This body carries everything in a micro sumo robot. Datum: front edge on the floor, centreline; y rearward, z up, mm.

- Blade: 49 wide, 0.3 thick, 40°, edge at datum.
- Steel plates: 42 x 11.8 x 4 (centre y 16, top z 4.8, notched from the front to y 20.2 within x ±4.5 for the sensor board); one on z 6 to y 18.5, or 20.5 within x ±4; shared M2 at (±17.6, 16).
- Sensor board below z 4.8: 7.6 x 12.4, centre y 13.8; leads rise from y 8.9; M2 at y 18.1.
- Gearmotors: axis y 36.5, z 10.5; cans 12 x 10, x ±1.6 (terminals ±1.2, end bosses ±0.8) to ±11.6, then 0.8 plates.
- Wheels: 21 diameter, from x ±13.2.
- Motor cap: underside z 14.3; M1.6 at (±10.4, 21.8 and 44.55); 3.4 holes at (±5, 27).
- Circuit board: z 25, M2 at (±20.3, 19.9).
- Armour: 46.6 inside, face's back y 10; M2 at y 17.5, z 3.8.

Front knocks: 20 N. 200 a year.

At 200 a year a mould won't pay, so I print it in PETG, underside down, and drill the screws' pilot holes afterwards.

The nose is a 40° wedge 49 mm wide. One belly pocket takes the lower plate and the sensor board, under a deck 1.2 mm thick that the two steel plates clamp. The wedge runs on as a 9 mm hump, so that the sensor's leads can climb beneath it.

Behind y 24.8 the body narrows to 24.4 mm, 1 mm clear of each wheel. The cans lie in cradles either side of a 0.9 mm rib, which keeps their terminals apart. Behind the axle the housing's top is 0.3 mm lower, so the cap's rear screws always have a gap to draw on. Two 3 mm pegs locate the cap.

Beside the pocket the wall is only 1.5 mm thick. It swells to 2 mm round each armour screw, for a heat-set insert 2 mm long. Cheeks 1.8 mm thick back the armour's face and carry the board's front posts.

The model, in build123d:

```python
"""Chassis."""

from math import cos, hypot, radians, tan
from build123d import *

WIDTH, LENGTH, HEIGHT = 49, 47, 34
SIDES = (1, -1)  # left, right
PLAY = 0.2  # round whatever sits in a printed pocket
LEAD_IN = 0.3
TYRE_D = 21
AXLE_Y, AXLE_Z = LENGTH - TYRE_D / 2, TYRE_D / 2
MOTOR_W = 12
MOTOR_H = 10
PLATE_T = 0.8
GEARBOX_X = 20.7
GEARBOX_L = 9.1
M2_CLEAR = 2.3
PILOT_D = 1.7
M16_PILOT_D = 1.35
PILOT_DEPTH = 5.6
SIDE_SCREW_Y, SIDE_SCREW_Z = 17.5, 3.8
INSERT_D, INSERT_L = 3, 2  # the standard hole of an M2 heat-set insert; its knurl is larger and melts in
BLADE_T = 0.3
WEDGE = 40
SEAT_DROP = BLADE_T / cos(radians(WEDGE))
BELLY_Z = 0.8
DECK_Z = 6
NOSE_Y, SHOULDER_Y, WELL_Y, TAIL_Y = 1.7, 10.7, 24.8, 46.5
BODY_W, HOUSING_W, TAIL_R, TAIL_CORNER_R, CORNER_R = 46, 24.4, 8.2, 1.2, 0.4
INSERT_PAD_W, INSERT_PAD_D = 46.4, 5  # round each insert the wall is as thick as it is long; the armour bears only here
HOUSING_FRONT, HOUSING_Z = 18.8, 14.3
CLAMP_GAP = 0.3  # the cap lands on the housing's front and on the cans; its rear screws draw on this gap
CRADLE_PLAY = 0.1
RIB_T = 0.9  # between the motors' facing terminals
BAY_X, BAY_Y, BAY_DEPTH = (4.5, 8.5), 44.9, 2  # the motor leads turn outboard here
LIFT = 8  # with the wheels on, the armour comes off this many degrees forward of upright
CHEEK_T, CHEEK_TAPER, BOSS_D = 1.8, (0.5, 4), 4.6  # the taper leads the armour on
CHANNEL_W, CHANNEL_END, HUMP_W = 7, 13.8, 9  # the line sensor's leads rise under a hump
BALLAST_L, BALLAST_W, BALLAST_R, BALLAST_Y, BALLAST_GAP = 42, 11.8, 1.3, 16, 0.5
BALLAST_T = 4
ROOF_Z = BELLY_Z + BALLAST_T
BALLAST_HOLES = 35.2
NICK_R = 1
UPPER_GAP = 0.3  # to the chassis
TONGUE_W, TONGUE_END = 8, 20.5  # takes the line sensor's screw
LINE_W, LINE_L, LINE_Y = 7.6, 12.4, 13.8
LINE_SCREW_Y = 18.1
CAP_SCREW_X, CAP_SCREWS_Y = 10.4, (21.8, 44.55)
PEG_AT, PEG_D, PEG_H = (5, 27), 3, 1.2  # locate the cap
BOARD_Z = 25
FRONT_POST = (20.3, 19.9)
SHEET, BEND_R = 1, 1
SKIRT_FRONT = 11
ARMOUR_GAP = 0.4  # to the deck and the cheeks, for the brake's scatter and the coat
BEND_OUT = BEND_R + SHEET
FACE_Y = SKIRT_FRONT - BEND_OUT
ON_FLOOR = (Align.CENTER, Align.CENTER, Align.MIN)
HANGING = (Align.CENTER, Align.CENTER, Align.MAX)


def pair(x, y):
    return [(s * x, y) for s in SIDES]


def corners_at(sketch, points):
    return [v for v in sketch.vertices() if any(hypot(v.X - x, v.Y - y) < 1e-3 for x, y in points)]


def seat_z(y):
    """Height of the blade's seat."""
    return y * tan(radians(WEDGE)) - SEAT_DROP


def seat_y(z):
    return (z + SEAT_DROP) / tan(radians(WEDGE))


PLATE_X = GEARBOX_X - GEARBOX_L  # where can and gearbox meet
BAY = [*pair(BAY_X[0], BAY_Y), *pair(-BAY_X[1], AXLE_Y + MOTOR_W / 2)]
HUMP_END = FACE_Y + SHEET + PLAY
CAP_SCREWS = [at for y in CAP_SCREWS_Y for at in pair(CAP_SCREW_X, y)]
CAP_PEGS = pair(*PEG_AT)
BALLAST_SCREWS = pair(BALLAST_HOLES / 2, BALLAST_Y)


def chassis_pilots():
    """Mouth and diameter of each pilot hole for a thread-forming screw."""
    return [*[(Pos(x, y, BOARD_Z), PILOT_D) for x, y in pair(*FRONT_POST)],
            *[(Pos(x, y, HOUSING_Z - CLAMP_GAP * (y > AXLE_Y)), M16_PILOT_D) for x, y in CAP_SCREWS]]


side_x, clamp_z = BODY_W / 2, HOUSING_Z - CLAMP_GAP
cheek_x, cheek_y = side_x - CHEEK_T, FACE_Y + SHEET + ARMOUR_GAP
with BuildPart() as chassis:
    # Side profile: wedge, deck, motor housing and rounded tail
    with BuildSketch(Plane.YZ) as side:
        Polygon((NOSE_Y, BELLY_Z), (TAIL_Y, BELLY_Z), (TAIL_Y, clamp_z), (AXLE_Y, clamp_z), (AXLE_Y, HOUSING_Z), (HOUSING_FRONT, HOUSING_Z),
                (HOUSING_FRONT, DECK_Z), (seat_y(DECK_Z), DECK_Z), (NOSE_Y, seat_z(NOSE_Y)), align=None)
        fillet(corners_at(side, [(TAIL_Y, BELLY_Z)]), TAIL_R)
    extrude(amount=WIDTH / 2, both=True)
    # The wedge runs on in the middle, over the line sensor's leads
    with BuildSketch(Plane.YZ):
        Polygon((seat_y(DECK_Z), DECK_Z), (HUMP_END, DECK_Z), (HUMP_END, seat_z(HUMP_END)), align=None)
    extrude(amount=HUMP_W / 2, both=True)
    # Plan: wide nose, body between the armour's skirts, housing between the wheels
    half = [(WIDTH / 2, NOSE_Y), (WIDTH / 2, SHOULDER_Y), (side_x, SHOULDER_Y), (side_x, WELL_Y), (HOUSING_W / 2, WELL_Y), (HOUSING_W / 2, TAIL_Y)]
    with BuildSketch() as plan:
        Polygon(*half, *[(-x, y) for x, y in reversed(half)], align=None)
        fillet(corners_at(plan, pair(*half[-1])), TAIL_CORNER_R)
        fillet(corners_at(plan, [at for k in (0, 1, 3, 4) for at in pair(*half[k])]), CORNER_R)
    extrude(amount=HEIGHT, mode=Mode.INTERSECT)
    # Cheeks back up the armour's face and carry the board's front posts
    with BuildSketch(Plane.XY.offset(DECK_Z)) as cheeks:
        Polygon((cheek_x, cheek_y), (side_x - BEND_R / 2, cheek_y), (side_x, cheek_y + BEND_R / 2), (side_x, WELL_Y), (cheek_x, WELL_Y), align=None)
        fillet(corners_at(cheeks, [half[3]]), CORNER_R)
        with Locations(FRONT_POST):
            Circle(BOSS_D / 2)
            Rectangle(CHEEK_T, BOSS_D, align=(Align.MIN, Align.CENTER))
        mirror(about=Plane.YZ)
    extrude(amount=BOARD_Z - DECK_Z)
    with BuildSketch(Plane.XZ):
        Polygon((side_x, BOARD_Z), (side_x - CHEEK_TAPER[0], BOARD_Z), (side_x, BOARD_Z - CHEEK_TAPER[1]), align=None)
        mirror(about=Plane.YZ)
    extrude(amount=-WELL_Y, mode=Mode.SUBTRACT)
    # The shoulders lean forward, the way that the armour comes off
    with BuildSketch(*[Plane.YZ.offset(s * (side_x + SHEET)) for s in SIDES]):
        Polygon((SHOULDER_Y, BELLY_Z), (SHOULDER_Y, DECK_Z), (SHOULDER_Y - (DECK_Z - BELLY_Z) * tan(radians(LIFT)), DECK_Z), align=None)
    extrude(amount=SHEET, both=True, mode=Mode.SUBTRACT)
    # Room for the upper ballast's tongue
    with Locations((0, HOUSING_FRONT, DECK_Z)):
        Box(TONGUE_W + 2 * UPPER_GAP, 2 * (TONGUE_END + UPPER_GAP - HOUSING_FRONT), HOUSING_Z, align=ON_FLOOR, mode=Mode.SUBTRACT)
    # Pegs for the motor cap
    with Locations(*[(x, y, HOUSING_Z) for x, y in CAP_PEGS]):
        Cylinder(PEG_D / 2, PEG_H, align=ON_FLOOR)
    chamfer(chassis.edges(Select.LAST).group_by(Axis.Z)[-1], LEAD_IN)
    # A cradle for each can either side of the rib, with a lead-in, and a recess for each gearbox's first plate
    with BuildSketch(*[Plane.YZ.offset(s * (HOUSING_W + RIB_T) / 2) for s in SIDES]):
        with Locations((AXLE_Y, AXLE_Z)):
            Circle(MOTOR_W / 2 + CRADLE_PLAY)
            Rectangle(MOTOR_W + 2 * CRADLE_PLAY, MOTOR_H, align=(Align.CENTER, Align.MIN))
        with Locations((AXLE_Y, HOUSING_Z)):
            Trapezoid(MOTOR_W + 2 * (CRADLE_PLAY + CLAMP_GAP + LEAD_IN), CLAMP_GAP + LEAD_IN, 45, rotation=180, align=(Align.CENTER, Align.MIN))
        with Locations((AXLE_Y, AXLE_Z - MOTOR_H / 2)):
            Rectangle(MOTOR_W, MOTOR_H, align=(Align.CENTER, Align.MAX), mode=Mode.SUBTRACT)
    extrude(amount=HOUSING_W / 2, both=True, mode=Mode.SUBTRACT)
    with Locations(*[(x, y, AXLE_Z - MOTOR_H / 2 - PLAY) for x, y in pair(PLATE_X - CRADLE_PLAY + PLATE_T, AXLE_Y)]):
        Box(2 * PLATE_T, MOTOR_W + 2 * CRADLE_PLAY, 2 * MOTOR_H, align=ON_FLOOR, mode=Mode.SUBTRACT)
    # Bay in the rear wall for the motor leads
    with BuildSketch(Plane.XY.offset(HOUSING_Z)):
        Polygon(*BAY, align=None)
    extrude(amount=-BAY_DEPTH, mode=Mode.SUBTRACT)
    # One pocket for the ballast and the line sensor
    with BuildSketch() as pocket:
        with Locations((0, BALLAST_Y)):
            RectangleRounded(BALLAST_L + 2 * BALLAST_GAP, BALLAST_W + 2 * BALLAST_GAP, BALLAST_R + BALLAST_GAP)
        with Locations((0, LINE_Y)):
            Rectangle(LINE_W + 2 * PLAY, LINE_L + 2 * PLAY)
        fillet(corners_at(pocket, pair(LINE_W / 2 + PLAY, BALLAST_Y - BALLAST_W / 2 - BALLAST_GAP)), CORNER_R)
    extrude(amount=ROOF_Z, mode=Mode.SUBTRACT)
    # The line sensor's leads climb under the hump and rise through the deck
    pocket_y = LINE_Y - LINE_L / 2 - PLAY
    climb_z = ROOF_Z + seat_z(CHANNEL_END) - seat_z(pocket_y)
    with BuildSketch(Plane.YZ):
        Polygon((pocket_y, ROOF_Z), (CHANNEL_END, ROOF_Z), (CHANNEL_END, climb_z), align=None)
    extrude(amount=CHANNEL_W / 2, both=True, mode=Mode.SUBTRACT)
    # Bosses of the inserts swell out of both faces of the wall, and each hole has a lead-in
    outside, inside = (INSERT_PAD_W - BODY_W) / 2, BALLAST_L / 2 + BALLAST_GAP - (INSERT_PAD_W / 2 - INSERT_L)
    for s in SIDES:
        with Locations(Location((s * INSERT_PAD_W / 2, SIDE_SCREW_Y, SIDE_SCREW_Z), (0, s * 90, 0))):
            Cone(INSERT_PAD_D / 2 + outside, INSERT_PAD_D / 2, outside, align=HANGING)
            with Locations((0, 0, -INSERT_L)):
                Cone(INSERT_PAD_D / 2 - inside, INSERT_PAD_D / 2, inside, align=ON_FLOOR)
            Cylinder(INSERT_D / 2, INSERT_L + NICK_R, align=HANGING, mode=Mode.SUBTRACT)
            Cone(INSERT_D / 2, INSERT_D / 2 + PLAY, PLAY, align=HANGING, mode=Mode.SUBTRACT)
    # Screw holes
    with Locations(*[(x, y, DECK_Z) for x, y in [*BALLAST_SCREWS, (0, LINE_SCREW_Y)]]):
        Cylinder(M2_CLEAR / 2, DECK_Z, align=HANGING, mode=Mode.SUBTRACT)
    for mouth, d in chassis_pilots():
        with Locations(mouth):
            CounterSinkHole(d / 2, d / 2 + LEAD_IN, PILOT_DEPTH, 90)

result = chassis.part
```
